Please design the wiping lip at the back of a floor scrubber's squeegee. It dams the dirty water so that suction can take it, and leaves the floor dry. Heights are from the floor. It lies against the curved rear edge of an aluminium bar: radius 318 mm, from 13 to 25 mm up, ending 260 mm each side of the middle. Eight M4 screws go into that edge at 19 mm height, at 7.4, 22.3, 37.1 and 52 degrees to each side. They clamp the lip under a steel strip 10 mm high, centred on the screws. A bracket passes over it at 25 mm.

About 3 kg rests on it, and it bends over by up to 3 mm while dragging at 1 m/s through water, detergent and grit. It wears out, so crews should get as much as possible from each one. 200 a year.

This is a wearing strip, so it should be cheap and give more than one edge. It is cut flat from 3 mm natural rubber sheet, which stands up to grit and springs back after bending. The screws and the steel strip bend it to the bar's curve, so no mould is needed.

It spans 54 degrees to each side, about 602 mm along its middle, and so stays just inside the bar's ends. It is 24.5 mm high, 0.5 mm under the bracket. Some 13 mm hangs free below the bar, which lets the lip lay over and wipe with its lower corner.

The eight 4.5 mm holes are symmetrical about the middle. When one corner is round, the strip is turned end for end and wipes with the other. It can't be turned upside down, as the holes lie 19 mm from the bottom and only 5.5 mm from the top. The lower edge is plain, without notches, because no water may pass.

The part in build123d (millimetres):

```python
"""Rear blade."""

from math import cos, radians, sin
from build123d import *

CLEAR = {3: 3.4, 4: 4.5, 5: 5.5, 6: 6.6, 8: 9, 10: 11}
SQUEEGEE_R, FRONT_CENTRE, REAR_CENTRE = 318, -77, -35
BLADE_T = 3
BLADE_HIGH = 24.5
BLADE_SCREW_Z = 19
BLADE_ARC = 54
BLADE_SCREWS = {rear: [last * k / 7 for k in range(-7, 8, 2)] for rear, last in ((False, 48), (True, 52))}


def facing(point, way, x_dir=None):
    """The place whose z points that way."""
    return Plane(origin=Vector(point), z_dir=Vector(way), x_dir=x_dir).location


def drill(diameter, depth, places):
    """Holes in the part at hand, each down from its place."""
    with Locations(*places):
        Cylinder(diameter / 2, depth, align=(Align.CENTER, Align.CENTER, Align.MAX), mode=Mode.SUBTRACT)


def on_arc(rear, angle, out=0.0):
    """A place on the squeegee's rear or front edge that looks away from it."""
    way = Vector(cos(radians(angle)), sin(radians(angle)), 0)
    sign = 1 if rear else -1
    return facing(Vector(REAR_CENTRE if rear else FRONT_CENTRE, 0, BLADE_SCREW_Z) + way * (SQUEEGEE_R + sign * out), way * sign)


rear = True
out = 0
thick = BLADE_T
foot = 0
top = BLADE_HIGH
notched = False
edge_r = 0.0

sign, centre = (1, REAR_CENTRE) if rear else (-1, FRONT_CENTRE)
with BuildPart() as strip:
    with BuildSketch(Plane.XY.offset(foot)):
        with BuildLine():
            CenterArc((centre, 0), SQUEEGEE_R + sign * (out + thick / 2), -BLADE_ARC, 2 * BLADE_ARC)
        trace(line_width=thick)
    extrude(amount=top - foot)
    if edge_r:
        fillet(strip.edges().sort_by(SortBy.LENGTH)[-4:], edge_r)
    drill(CLEAR[4], 12, [on_arc(rear, a, 8) for a in BLADE_SCREWS[rear]])
    if notched:
        with Locations(*(Pos(centre, 0) * Rot(Z=a) * Pos(SQUEEGEE_R, 0) for a in range(-36, 37, 12))):
            Box(20, 6, 12, mode=Mode.SUBTRACT)

result = strip.part
```
